Under a track carriage, a sheet guard encloses a pinion and its rack, but a gap stays open above the back of the rack, where a finger could reach the teeth. Close it to less than 6 mm. The guard is 328 mm long; take its end as zero along the track and the deck's underside as zero height. The rack's top is 28 mm down and its back is 2 mm behind the guard's edge. A bearing block's end cap starts at 254 mm, 20 mm behind the guard's edge, and its wider flange at 270 mm, with its underside 18 mm down; its rail runs 37 mm behind that edge. The deck is 26 mm thick here. From 110 mm on, the drive's flange covers its top, so nothing can be reached there. The part moves with the deck and carries only an accidental push. 100 a year.

Up to the bearing block the gap is long, straight and of even height, so a plain bar fills it there. Bright S235 flat, 12 x 25 mm, is sawn to 328 mm, cut down over its last 62 mm to pass under the block's flange, and blackened.

Stood on edge against the deck, the 25 mm height ends 3 mm above the rack's top. That keeps fingers out and still lets the rack pass. The 12 mm width passes in front of the bearing block's end cap, and the full height stops 4 mm before its flange. The block does not close the rest of the gap: its flange ends 28 - 18 = 10 mm above the rack's top, where less than 6 mm is asked. So the bar's last 62 mm keep only the lower 6 mm, which run 1 mm under the flange to the guard's far end and leave 3 mm over the rack there too. This end can't pass the flange from above. The bar is therefore laid behind the rack before the deck is lowered onto the blocks, and is lifted to its screws from there.

Screws can only come through the deck before the drive's flange begins. Two M6 threads therefore sit toward one end, 18 and 93 mm along, and leave 328 - 93 = 235 mm of the bar free. Its stiffness counts with 864 mm⁴ in the low end and 3,600 mm⁴ in the rest. A push of 50 N on its tip bends it 50 × (62³ / 864 + (235³ - 62³) / 3,600) / (3 × 210,000) = 0.3 mm, so it needs no third screw. The threads run through the full height, which saves setting a depth.

The part in OpenSCAD (millimetres):

```openscad
// Guard bar. Shuts the gap over the rack behind the gear guard, up to the runner block and on under its flange.
//
// Drawn about the middle of its full-height length, with its lower edge on z = 0: the guard's end is at x = -133,
// the guard's edge at y = 10 and the deck's underside at z = 25.

$fn = 96;

guard_bar_l = 266;
guard_bar_w = 12;
guard_bar_h = 25;
guard_bar_screws = [[-115, 0], [-40, 0]];
low_end_l = 62;  // runs 1 under the runner block's flange, to the guard's far end
low_end_h = 6;
eps = 0.01;

module holes(d, points, z0, z1) {
    for (p = points)
        translate([p.x, p.y, z0 - eps])
            cylinder(d = d, h = z1 - z0 + 2 * eps);
}

difference() {
    union() {
        translate([-guard_bar_l / 2, -guard_bar_w / 2, 0])
            cube([guard_bar_l, guard_bar_w, guard_bar_h]);
        translate([guard_bar_l / 2 - eps, -guard_bar_w / 2, 0])
            cube([low_end_l + eps, guard_bar_w, low_end_h]);
    }
    holes(6, guard_bar_screws, 0, guard_bar_h);
}
```
